A throwable tracked robot rights itself and climbs steps with one swinging arm on each side of its rear axle, 1,000 arms a year. From the axle's axis and the arm's inboard face, a steel drive plate, 18 x 18 mm with 3 mm corners, occupies the first 6 mm outward; a cap with a 9.9 mm spigot, 2.4 mm long, and a 15 mm head closes it from outside and must stay reachable. The wheel round the hub has a rim 35.3 mm in inside radius that, with its track, ends 10.8 mm outward; the arm must swing full circle past both, reach the front axle 161 mm away, stay within 23 mm outward, carry 5.7 N m, and survive a fall on the robot's side.

The arm starts inside a wheel and works outside the track, so it needs a crank. Two legs step out by 17.8 mm within the rim, and the blade then passes 7 mm clear of the track.

In a fall on the side, the legs should bend until the track supports the blade. That calls for a tough plastic, so I injection mould unfilled PA6 round the drive plate, which spreads the torque over its square sides.

The blade is 4.5 mm thick, with its outer edges rounded to 1.2 mm. It tapers from 48 mm at the root to a tip of 8.5 mm radius, 161.5 mm from the axis, just reaching the front axle.

An arched window 34 mm wide between the legs leaves the cap open to a tool. The hub is 26 mm across and 8.4 thick, for the plate and the spigot. The shape is symmetrical about its length, so one mould serves both sides.

CAD program (CadQuery, mm):

```python
"""Flipper."""

import math
import cadquery as cq

DRAFT = 0.6
CAP_SPIGOT = 2.4
FLIPPER_T, FLIPPER_CRANK, FLIPPER_EDGE_R = 4.5, 17.8, 1.2  # tough nylon: in a landing on the side the legs bend until the blade lies on the track
FLIPPER_L, FLIPPER_ROOT_W, FLIPPER_TIP_R = 153, 48, 8.5
FLIPPER_HEEL, CRANK_FROM, CRANK_TO = -15, -3, 13
ARCH_W, ARCH_TO = 34, 28
DRIVER_W, DRIVER_T, DRIVER_R = 18, 6, 3  # steel hub, moulded in
FLIPPER_HUB_D, FLIPPER_HUB_T = 26, DRIVER_T + CAP_SPIGOT
SHAFT_D = 10


def polar(radius, degrees):
    return radius * math.cos(math.radians(degrees)), radius * math.sin(math.radians(degrees))


def crank_line(lift):
    """One face of the flipper, seen from its edge: the heel inside the wheel, the legs, and the blade outside the track."""
    shift = 0.9 if lift == 0 else -0.9
    return ((FLIPPER_HEEL - 5, lift), (CRANK_FROM + shift, lift), (CRANK_TO + shift, FLIPPER_CRANK + lift), (FLIPPER_L + 20, FLIPPER_CRANK + lift))


def flipper_side():
    lower, upper = crank_line(0), crank_line(FLIPPER_T)
    return (
        cq.Sketch()
        .polygon([*lower, *reversed(upper), lower[0]])
        .vertices("not (<X or >X)")
        .fillet(3)
        .reset()
    )


def flipper_outline():
    root = FLIPPER_ROOT_W / 2
    taper = math.degrees(math.atan2(root, FLIPPER_L - CRANK_TO) - math.asin(FLIPPER_TIP_R / math.hypot(root, FLIPPER_L - CRANK_TO)))
    dx, tip_y = polar(FLIPPER_TIP_R, 90 - taper)
    tip_x = FLIPPER_L + dx
    return (
        cq.Sketch()
        .segment((tip_x, tip_y), (CRANK_TO, root))
        .segment((FLIPPER_HEEL, root - 1))
        .segment((FLIPPER_HEEL, 1 - root))
        .segment((CRANK_TO, -root))
        .segment((tip_x, -tip_y))
        .arc((tip_x, -tip_y), (FLIPPER_L + FLIPPER_TIP_R, 0), (tip_x, tip_y))
        .assemble()
        .reset()
        .vertices("<X")
        .fillet(9)
        .reset()
    )


def flipper_arch():
    """The window through which the hub's cap is reached."""
    x0, x1, y = CRANK_FROM - 2, ARCH_TO, ARCH_W / 2
    return (
        cq.Sketch()
        .polygon([(x0, -y), (x1, -y), (x1, y), (x0, y), (x0, -y)])
        .vertices("<X")
        .fillet(3)
        .reset()
        .vertices(">X")
        .fillet(15)
        .reset()
    )


height = FLIPPER_CRANK + FLIPPER_T
arch = cq.Workplane("XY").placeSketch(flipper_arch()).extrude(height, taper=-DRAFT)
side = cq.Workplane("XZ").placeSketch(flipper_side()).extrude(FLIPPER_ROOT_W, both=True)
hub = cq.Workplane("XY").circle(FLIPPER_HUB_D / 2).extrude(FLIPPER_HUB_T, taper=2 * DRAFT)
driver = (
    cq.Workplane("XY")
    .box(DRIVER_W, DRIVER_W, DRIVER_T, centered=(True, True, False))
    .edges("|Z")
    .fillet(DRIVER_R)
)
shaft = cq.Workplane("XY").circle(SHAFT_D / 2 + 0.05).extrude(FLIPPER_HUB_T)

result = (
    cq.Workplane("XY")
    .placeSketch(flipper_outline())
    .extrude(height, taper=DRAFT)
    .faces(">Z")
    .edges()
    .fillet(FLIPPER_EDGE_R)
    .cut(arch)
    .intersect(side)
    .union(hub)
    .cut(driver)  # moulded round the drive plate
    .cut(shaft)
)
```
